- Lid of a palm-sized music box. It swings back past upright and must stay open or shut by its own weight.
- Datum: the middle of the hinge line; x right, y to the rear, z up, in mm.
- Side walls: inner faces at x = ±28.4, outer faces at ±32, tops at z = 1.8. Each has a 5.8 round hole on the hinge line, closed above by a round ear of 5.3 radius about the same line, which rises to z = 5.3. The second wall is glued on after the lid is in place.
- Front wall: outer face at y = -41.7, top at z = -1.8.
- Rear wall: inner face at y = 5.7, top at z = 1.3.
- The mechanism below reaches up to z = -10.7.
- Fingers lift it by the front edge. Yearly need: 100,000.

Between the front wall's top and the tops of the sides there are 3.6 mm, so a 3.6 mm plywood lid lies flush. It is laser-cut in one piece with its hinge: a tab 4 mm wide on each side, ending flush with the outer faces. The tab's diagonal is 5.38 mm, so it turns in the 5.8 mm hole, and gluing on the second wall traps it. No pin or hinge has to be bought.

The panel is 56.2 mm wide, which leaves 0.3 mm at each side. It runs from the front wall's face to 4.9 mm behind the hinge. That rear edge dips into the box as the lid opens. Its corner sweeps a radius of 5.2 mm and so passes the rear wall at 5.7. The lid's back then leans on the wall's top edge at about 149 degrees, well past balance. The front corners are rounded by 1 mm.

CAD program (OpenSCAD, mm):

```openscad
// Lid. Shut, about the middle of its hinge line.

$fn = 96;

PLY = 3.6;  // sold with black faces
LENGTH = 64;
HINGE_Y = 41.7;
LID_L = 46.6;
LID_TAB_W = 4;
LID_PLAY = 0.3;
LID_CORNER_R = 1;

module lid() {
    width = LENGTH - 2 * (PLY + LID_PLAY);

    translate([0, -HINGE_Y])
        hull() {
            for (side = [-1, 1])
                translate([side * (width / 2 - LID_CORNER_R), LID_CORNER_R])
                    circle(r = LID_CORNER_R);
            translate([-width / 2, LID_CORNER_R])
                square([width, LID_L - LID_CORNER_R]);
        }
}

module tabs() {
    square([LENGTH, LID_TAB_W], center = true);
}

linear_extrude(height = PLY, center = true)
    union() {
        lid();
        tabs();
    }
```
